A pipette throws its tip off through a gear that rolls between two racks, and this part carries the gear and takes the ejector sleeve 5 mm down and back with it. Heights are from the handle's foot and distances from the pipette's axis: the gear, 8.2 mm across with a 3.2 mm bore, turns on a radial axis 17 mm up, from 10.5 to 13.1 mm out, and the racks' crests stand 6.2 mm apart; the sleeve, 17.4 mm across, offers a slot from 3.2 to 6.2 mm up, reached through a 3 mm wide slot in the shell, and a 15 mm flange must pass inside before the sleeve is twisted on. The part runs on the shell's back, 10.2 mm out at the foot and leaning outward by 0.55°, under a cover 15.4 mm out; if a tip jams, 20 N of thumb less 4 N of spring, doubled by the gear, puts 32 N on it. Steam reaches 121 °C; 40,000 a year.

Shell and cover leave a space 5 mm deep, so the part is a bar 5.4 mm wide that passes between the racks with 0.4 mm a side. PPS-GF40 is stiff and bears steam. It is injection moulded, with axle and finger in one piece.

The gear turns on a 3 mm stub in a notch. At a lever of 1.4 mm, 32 N gives 45 N mm on 2.65 mm³, or 17 MPa. Behind the gear 2.1 mm of bar remains, and the notch's lower corner is rounded by 1.5 mm, where the bar bends most.

The finger is 2.8 mm square. It ends 7.6 mm from the axis, so that the flange passes, and still catches 1.1 mm of the sleeve. Its root sees 32 × 2.2 / 3.66 = 19 MPa.

On the way back the sleeve's drag tends to tilt the finger out. A heel 1.6 mm thick above the gear therefore rides on the shell, with 0.1 mm of play. Two slots core out the thick lower end.

The part in build123d (millimetres):

```python
"""Ejector slide. Its heel above the gear rides on the shell, so that the finger can't tilt out of the sleeve."""

import math
from build123d import *

DRAFT = 0.55
LEAN = math.tan(math.radians(DRAFT))
PLAY = 0.1
GAP = 0.2
WALL = 1.6
BACK_R = 10.2
CONE_FLANGE_R = 7.5
SLIDE_X, SLIDE_R, SLIDE_H = 12.6, 2.7, 1.2
GEAR_MODULE, GEAR_TEETH, GEAR_H, GEAR_X, GEAR_T, STUB_D = 0.6, 12, 17, 10.5, 2.6, 3
GEAR_R = GEAR_MODULE * GEAR_TEETH / 2
FINGER_H = 3.3
FINGER_T = 2.8
FINGER_W = 2.8
SLIDE_TOP = 24
UP = (Align.CENTER, Align.CENTER, Align.MIN)


def block(x0, x1, y0, y1, z0, z1):
    """A box between two corners."""
    return Solid.make_box(abs(x1 - x0), abs(y1 - y0), abs(z1 - z0), Plane((min(x0, x1), min(y0, y1), min(z0, z1))))


def gear_room():
    """The notch in the ejector slide, well rounded where the slide is bent most."""
    with BuildPart() as room:
        add(block(0, GEAR_X + GEAR_T + PLAY, -20, 20, GEAR_H - GEAR_R - 2, SLIDE_TOP - WALL))
        fillet(room.edges().group_by(Axis.X)[-1].sort_by(Axis.Z)[0], 1.5)
    return room.part


with BuildPart() as slide:
    with Locations((SLIDE_X, 0, SLIDE_H)):
        Cylinder(SLIDE_R, SLIDE_TOP - SLIDE_H, align=UP)
    fillet(slide.edges().group_by(Axis.Z)[0], 0.5)
    split(bisect_by=Plane((BACK_R + PLAY, 0, 0), z_dir=(1, 0, -LEAN)))
    # Room for the gear, its stub axle, a core-out and the bayonet finger
    add(gear_room(), mode=Mode.SUBTRACT)
    add([block(0, GEAR_X + GEAR_T, -1, 1, z0, z1) for z0, z1 in ((SLIDE_H + 1.1, FINGER_H), (FINGER_H + FINGER_T, GEAR_H - GEAR_R - 3.2))], mode=Mode.SUBTRACT)
    add(Solid.make_cylinder(STUB_D / 2, GEAR_T + GAP, Plane((GEAR_X, 0, GEAR_H), z_dir=(1, 0, 0))))
    add(block(CONE_FLANGE_R + PLAY, GEAR_X + 0.5, -FINGER_W / 2, FINGER_W / 2, FINGER_H, FINGER_H + FINGER_T))

result = slide.part
```
